- Encloses a 100 W pump motor and its terminals; IP44.
- Datum: lower joint face, shaft axis, terminal side at 0°.
- Pump body: spigot 107.96 mm across, 4 mm high; M5 threads at 64.5 mm radius, −68° and 112°.
- Stator core: 106.1 mm across, from 21 to 56 mm up; the rotor runs 0.3 mm inside it. Winding heads: within 45 mm radius, 2 to 75 mm up.
- Upper bearing: 30 mm outside, 75 to 84 mm up, with 1 mm above for a spring.
- Terminal board: 44 mm wide; two M4 screws 30 mm apart, 59 mm up, on a plane 64 mm from the axis. Three 2.2 mm leads reach it from the winding.
- An M4 earth screw, and an M20 gland from below.
- Terminals reached through a screwed lid; shaft end seen through a plugged hole.
- Starting torque 1.7 N·m. Height limit 94 mm above the joint face, plug included. Heat must escape.
- 12,000 a year.

At 12,000 a year, one aluminium die casting can combine shell, cooling ribs and terminal box; a slide forms the box's inside.

The air gap depends on three bores being true to each other, so register (108 mm), stator seat (106 mm) and bearing pocket (30 mm) are bored in one chucking. The core is 0.1 mm tight and stops against a shoulder at 56 mm. The wall round it is 4.1 to 4.7 mm. Hot aluminium loosens this grip, so a 4 mm hole behind the terminal board takes a locking pin.

Ribs run along the die's pull. The box's mouth leans back 17.5° to face the installer. Inside are three tapped posts, two for the board and one for earth, and a rib that supports the board's lower half. The 16 x 8 mm lead window lies above the board. A nib on the box's roof hooks the lid, so one screw holds it.

CAD program (CadQuery, mm):

```python
"""Motor housing."""

from math import acos, cos, degrees, radians, sin, tan
import cadquery as cq

SPIGOT_D = 108
SPIGOT_H = 4
LUG_R = 64.5
LUG_ANGLES = (-68, 112)
DIE_DRAFT, SLIDE_DRAFT, DIE_STOCK, DIE_R, PART_Z = 1, 1.6, 0.5, 0.7, 5.5
SHELL_D, SHELL_H, SHELL_R, TOP_T = 116, 87, 5, 3.5
CROWN_D, CROWN_H, PLUG_D = 58, 90, 20
BAND_D, BAND_Z, BAND_ENDS = 128, 14, (-105, 118)
RIB_PITCH, RIB_T, RIB_Z = 11.25, 3.6, 66.5
RIB_PLACES, PAD_PLACES = (-9, -8, -7, -3, 3, 5, 6, 7, 8, 9), (-4, 4)  # in pitches from the terminal box
PAD_W, PAD_H, PAD_IN, PAD_STEP = 9, 88, 50, 0.6
GROOVE_R, GROOVE_W, GROOVE_Z = 55.5, 8, 18  # thin the band behind pads and ears, and end under the stator's seat
EAR_W, EAR_OUT, GUSSET_T, GUSSET_Z = 16, 72, 2, 27
BOX_W, BOX_X, BOX_Z, BOX_SLOPE, BOX_WALL, BOX_ARCH = 55, 96, 82, 17.5, 3.4, 16
TAB_DROP, TAB_R, TAB_T, STOP_DRAFT = 4.5, 5, 5, 25
NIB_X, NIB_L, NIB_W, NIB_H, NIB_DRAFT = 66, 2.5, 7, 3.5, 4  # the lid hooks on it
GLAND_X, GLAND_HOLE, NUT_SEAT_D, NUT_SEAT_Z = 76.5, 20.5, 30, 8.5
WINDOW_W, WINDOW_H, WINDOW_R, WINDOW_Z = 16, 8, 3, 61  # for the leads: above the board's upper edge, as low as the stator allows
POST_X, POST_D, POST_TAP, EARTH_YZ = 64, 9, (8.3, 9.4), (15, 18.5)
POCKET_Z, POCKET_H, POCKET_WALL = 85, 11, 4  # upper bearing pocket
BEAD_ROOM_D, BEAD_ROOM_Z = 23, 86.5  # keeps the cap's bead clear of the bearing
STATOR_D = 106
STACK_H = 35
STACK_Z = 21
PIN_D = 4
PIN_L = 10
PIN_Z = 45
UPPER_BEARING = (10, 30, 9)  # 6200
POLE_PITCH, TERMINAL_PITCH, BOARD_Z = 14, 12.5, 41
FIXING_Y = 15
FIXING_UP = 18
GASKET_SET = 2
CLEAR = {4: 4.5, 5: 5.5}
RIM = cq.Plane((BOX_X, 0, PART_Z), (0, 1, 0), (cos(radians(BOX_SLOPE)), 0, sin(radians(BOX_SLOPE))))  # the box's mouth


def polar(r, angle):
    return r * cos(radians(angle)), r * sin(radians(angle))


def lean(length, angle):
    return length * tan(radians(angle))


LUG_HOLES = [polar(LUG_R, a) for a in LUG_ANGLES]
FIXINGS = [(s * FIXING_Y, FIXING_UP) for s in (-1, 1)]
POSTS = [*((y, BOARD_Z + up) for y, up in FIXINGS), EARTH_YZ]


def turned(points, round_at=(), radius=1):
    """A solid of revolution about z from (r, z) corners; those numbered in round_at are rounded."""
    section = cq.Sketch().polygon([*points, points[0]])
    for k in round_at:
        corner = cq.selectors.NearestToPointSelector((*points[k], 0))
        section = section.vertices(corner).fillet(radius).reset()
    return cq.Workplane("XZ").placeSketch(section).revolve(360, (0, 0, 0), (0, 1, 0))


def tapped(d, core, depth, drilled):
    """A threaded hole down from z = 0, whose tap drill goes on and ends in its point."""
    return turned([(0, 0), (0, -drilled - 0.3 * core), (core / 2, -drilled), (core / 2, -depth), (d / 2, -depth), (d / 2, 0)])


def drawn(plan, low, high):
    """A plan at the die's parting, drafted up to high and down to low."""
    parting = cq.Workplane("XY", origin=(0, 0, PART_Z)).placeSketch(plan)
    part = parting.extrude(high - PART_Z, taper=DIE_DRAFT)
    if low < PART_Z:
        part = part.union(parting.extrude(low - PART_Z, taper=3 * DIE_DRAFT))
    return part


def beyond(plane):
    """The room on the upper side of a plane."""
    return cq.Workplane(plane).rect(200, 200).extrude(200)


def around(tool, angles):
    """Copies of a solid, turned about z."""
    return cq.Workplane("XY").newObject([tool.rotate((0, 0, 0), (0, 0, 1), a).val() for a in angles])


def shell_r(z):
    return SHELL_D / 2 - lean(z - PART_Z, DIE_DRAFT)


def spoke(inner, outer, width, radius, side=0):
    return (
        cq.Sketch()
        .push([((inner + outer) / 2, side)])
        .rect(outer - inner, width)
        .reset()
        .vertices()
        .fillet(radius)
        .reset()
    )


def housing_shell():
    low = -DIE_STOCK
    return turned([(0, low), (SHELL_D / 2 - 0.3, low), (SHELL_D / 2, PART_Z), (shell_r(SHELL_H), SHELL_H), (CROWN_D / 2 + 1, SHELL_H),
                   (CROWN_D / 2, CROWN_H), (0, CROWN_H)], (3,), SHELL_R)


def housing_outside():
    """The motor housing as a solid, before its rooms are cored."""
    inner, band = STATOR_D / 2 - 2, BAND_D / 2
    blend = degrees(acos((SHELL_D / 2 - 1) / band))
    ring = (
        cq.Workplane("XY", origin=(0, 0, PART_Z))
        .moveTo(*polar(band, BAND_ENDS[0]))
        .threePointArc(polar(band, sum(BAND_ENDS) / 2), polar(band, BAND_ENDS[1]))
        .lineTo(*polar(SHELL_D / 2 - 1, BAND_ENDS[1] + blend))
        .lineTo(*polar(SHELL_D / 2 - 1, BAND_ENDS[0] - blend))
        .close()
        .extrude(BAND_Z - PART_Z, taper=DIE_DRAFT)
    )

    rib = drawn(spoke(inner, band - 0.1, RIB_T + 0.4, 1.6), PART_Z, RIB_Z + 10)
    rib = rib.cut(beyond(cq.Plane((band - 1, 0, RIB_Z), (0, 1, 0), (1, 0, 1.2))))

    step = (
        cq.Workplane("XZ", origin=(band + 0.3 - lean(RIB_Z - PART_Z, DIE_DRAFT) - PAD_STEP, 0, RIB_Z))
        .transformed(rotate=(0, 0, DIE_DRAFT))
        .rect(5, PAD_H, centered=False)
        .extrude(PAD_W, both=True)
    )
    pad = (
        drawn(spoke(PAD_IN - 1.5, band + 0.3, PAD_W + 1, 2), PART_Z, PAD_H)
        .cut(step)
        .union(drawn(spoke(inner, band - 0.5, PAD_W / 2, 1.5), 0.5, PART_Z + 1))
    )

    gusset = drawn(spoke(inner, EAR_OUT - 0.5, GUSSET_T + 0.5, 1, (EAR_W - GUSSET_T) / 2 - 0.6), PART_Z, GUSSET_Z + 5)
    gusset = gusset.cut(beyond(cq.Plane((EAR_OUT - 1, 0, BAND_Z), (0, 1, 0), (1, 0, 1))))
    ear = drawn(spoke(inner, EAR_OUT, EAR_W, 1.5), -DIE_STOCK, BAND_Z).union(gusset)

    section = cq.Sketch().trapezoid(BOX_W, BOX_Z - PART_Z, 90 - DIE_DRAFT).vertices(">Y").fillet(6).reset()
    tab = (
        cq.Sketch()
        .polygon([(-TAB_R + 0.6, -TAB_DROP - TAB_R), (TAB_R - 0.6, -TAB_DROP - TAB_R), (TAB_R + 1.5, 3), (-TAB_R - 1.5, 3),
                  (-TAB_R + 0.6, -TAB_DROP - TAB_R)])
        .vertices("<Y")
        .fillet(TAB_R)
        .reset()
    )
    stop = cq.Workplane(RIM).center(0, -TAB_DROP).circle(TAB_R - 0.2).extrude(GASKET_SET, taper=STOP_DRAFT)
    nib = cq.Workplane("XY", origin=(NIB_X + NIB_L / 2, 0, BOX_Z)).rect(NIB_L, NIB_W).extrude(NIB_H, taper=NIB_DRAFT)
    box = (
        cq.Workplane("YZ", origin=(inner - 8, 0, (PART_Z + BOX_Z) / 2))
        .placeSketch(section)
        .extrude(BOX_X)
        .union(cq.Workplane(RIM).workplane(offset=-TAB_T).placeSketch(tab).extrude(TAB_T + 1))
        .cut(beyond(RIM))
        .union(stop)
        .union(nib)
    )

    body = (
        housing_shell()
        .union(ring.add(box))
        .union(around(rib, [k * RIB_PITCH for k in RIB_PLACES]))
        .union(around(pad, [k * RIB_PITCH for k in PAD_PLACES]))
        .union(around(ear, LUG_ANGLES))
    )
    skin = body.faces("%CONE").sort(lambda f: f.Area())[-2:]
    return (
        skin.edges()
        .filter(lambda e: e.Center().z > BAND_Z - 0.5 and not (e.geomType() == "CIRCLE" and e.Center().z > BOX_Z - 2))
        .fillet(DIE_R)
    )


def motor_room():
    """What the die's core forms, with stock in the three bores."""
    seat, pocket, mouth = STATOR_D / 2 - DIE_STOCK, UPPER_BEARING[1] / 2 - DIE_STOCK, POCKET_Z - POCKET_H
    hub, ceiling, floor = UPPER_BEARING[1] / 2 + POCKET_WALL, SHELL_H - TOP_T, POCKET_Z - DIE_STOCK
    core = turned([(0, -1), (seat + 1.1, -1), (seat + 0.9, SPIGOT_H), (seat, SPIGOT_H), (seat - lean(ceiling - SPIGOT_H, 1.1), ceiling),
                   (hub + 0.5, ceiling), (hub, mouth), (pocket, mouth), (pocket - 0.6, floor), (0, floor)], (4, 5), 2.5)
    groove = (
        cq.Workplane("XY", origin=(0, 0, -1))
        .placeSketch(spoke(seat - 8, GROOVE_R, GROOVE_W, 2.5))
        .extrude(GROOVE_Z + 1, taper=DIE_DRAFT)
    )
    return core.union(around(groove, [*LUG_ANGLES, *(k * RIB_PITCH for k in PAD_PLACES)]))


def box_room():
    """What the die's slide forms."""
    mouth_plan = (
        cq.Sketch()
        .rect(BOX_W - 2 * BOX_WALL, BOX_Z - PART_Z - 2 * BOX_WALL)
        .vertices(">Y")
        .fillet(BOX_ARCH)
        .reset()
        .vertices("<Y")
        .fillet(4)
        .reset()
    )
    post_l, post_draft = 12, 3
    spread = 2 * lean(post_l, post_draft)  # the posts widen towards the shell
    posts = (
        cq.Workplane("YZ", origin=(POST_X - post_l, 0, 0))
        .pushPoints(POSTS)
        .circle((POST_D + spread) / 2)
        .extrude(post_l, taper=post_draft)
    )
    board_rest = (  # the board rests on this rib
        cq.Workplane("YZ", origin=(POST_X - post_l, 0, BOARD_Z - TERMINAL_PITCH / 2))
        .slot2D(2 * POLE_PITCH + 2.5 + spread, 2.5 + spread)
        .extrude(post_l, taper=post_draft)
    )
    window = (
        cq.Workplane("YZ", origin=(SHELL_D / 2 + 1, 0, WINDOW_Z))
        .placeSketch(cq.Sketch().rect(WINDOW_W, WINDOW_H).vertices().fillet(WINDOW_R).reset())
        .extrude(-11, taper=3)
    )
    return (
        cq.Workplane("YZ", origin=(BOX_X, 0, (PART_Z + BOX_Z) / 2))
        .placeSketch(mouth_plan)
        .extrude(-(BOX_X - STATOR_D / 2 + 8), taper=SLIDE_DRAFT)
        .cut(housing_shell())
        .cut(posts)
        .cut(board_rest)
        .union(window)
    )


register, seat, pocket, mouth = SPIGOT_D / 2, STATOR_D / 2, UPPER_BEARING[1] / 2, POCKET_Z - POCKET_H
part = housing_outside().cut(motor_room()).cut(box_room())

# bored in one chucking: joint face, register, stator seat, bearing pocket
part = part.cut(
    turned([(0, -2), (EAR_OUT + 3, -2), (EAR_OUT + 3, 0), (register + 0.5, 0), (register, 0.5), (register, SPIGOT_H + 0.5),
            (seat + 0.3, SPIGOT_H + 0.5), (seat, SPIGOT_H + 1.5), (seat, STACK_Z + STACK_H), (pocket + 0.5, STACK_Z + STACK_H),
            (pocket + 0.5, mouth), (pocket, mouth + 0.5), (pocket, POCKET_Z), (BEAD_ROOM_D / 2, POCKET_Z),
            (BEAD_ROOM_D / 2, BEAD_ROOM_Z), (0, BEAD_ROOM_Z)])
)
part = part.cut(cq.Workplane("XY").circle(PLUG_D / 2).extrude(CROWN_H))
part = part.cut(cq.Workplane("XY").pushPoints(LUG_HOLES).circle(CLEAR[5] / 2).extrude(BAND_Z))

gland = cq.Workplane("XY", origin=(GLAND_X, 0, NUT_SEAT_Z))
part = part.cut(gland.circle(NUT_SEAT_D / 2).extrude(3))
gland = cq.Workplane("XY", origin=(GLAND_X, 0, PART_Z))
part = part.cut(gland.circle(GLAND_HOLE / 2).extrude(NUT_SEAT_Z - PART_Z))

post_hole = tapped(4, 3.3, *POST_TAP).rotate((0, 0, 0), (0, 1, 0), 90)
for y, z in POSTS:
    part = part.cut(post_hole.translate((POST_X, y, z)))

part = part.cut(cq.Workplane("YZ", origin=(SHELL_D / 2, 0, PIN_Z)).circle(PIN_D / 2).extrude(-PIN_L))
part = part.cut(
    cq.Workplane(RIM)
    .workplane(offset=GASKET_SET)
    .center(0, -TAB_DROP)
    .circle(2)
    .extrude(-(GASKET_SET + TAB_T))
)

result = part
```
